A 750 kg welding positioner stands on two long feet, one on each side. Design one foot. Distances run forward from its rear end.

- Pads 80 mm wide and 110 mm long lie under it, centred at 0 and 1,387 mm. Their M16 anchors, at -30 and 1,417 mm, must be reachable with a spanner.
- A 20 mm column plate stands on top from 7 to 247 mm, 2 mm off the middle.
- Two 80 mm square tubes (centres 50 and 197 mm) and a crossmember 80 mm wide and 60 mm high (centre 532 mm) butt against its inner side at mid-height.
- The front pad pushes up with as much as 6 kN; the crossmember holds the foot down.
- Work turns overhead, so it may be at most 100 mm high.
- Welding shop, indoors. 80 a year.

The foot is a beam that the front pad bends about the crossmember: 6 kN x (1,387 - 532) mm = 5.1 kNm. Square tube of S355, 80 x 80 x 6 mm, has a section modulus of about 38 cm³, which gives 135 MPa, well below yield. It also matches the 80 mm cross tubes and pads, and offers the column plate a flat top with room for a weld on both sides.

Sawing is all the tube needs; every neighbour is welded on, so it has no holes.

The rear end is square. The front is cut at 45°, so the tube measures 1,386 mm along the bottom and 1,306 mm along the top. Its lower tip ends 31 mm short of the front anchor's axis, and the slope opens the space above the anchor for the spanner. The tube is painted with the frame.

The part in CadQuery (millimetres):

```python
"""Leg."""

from math import radians, tan
import cadquery as cq

TUBE, TUBE_WALL, TUBE_R = 80, 6, 10
LEG_LENGTH = 1346
NOSE_ANGLE = 45


def box_section(w, h, wall, length, r=TUBE_R):
    outer = cq.Workplane("YZ").rect(w, h).extrude(length).edges("|X").fillet(r)
    inner = (
        cq.Workplane("YZ")
        .rect(w - 2 * wall, h - 2 * wall)
        .extrude(length)
        .edges("|X")
        .fillet(r - wall)
    )
    return outer.cut(inner)


nose_run = TUBE * tan(radians(NOSE_ANGLE))
nose_cut = (
    cq.Workplane("XZ")
    .polyline([
        (LEG_LENGTH + nose_run, -TUBE),
        (LEG_LENGTH + 2 * TUBE, -TUBE),
        (LEG_LENGTH + 2 * TUBE, TUBE),
        (LEG_LENGTH - nose_run, TUBE),
    ])
    .close()
    .extrude(TUBE, both=True)
)

result = box_section(TUBE, TUBE, TUBE_WALL, LEG_LENGTH + TUBE).cut(nose_cut)
```
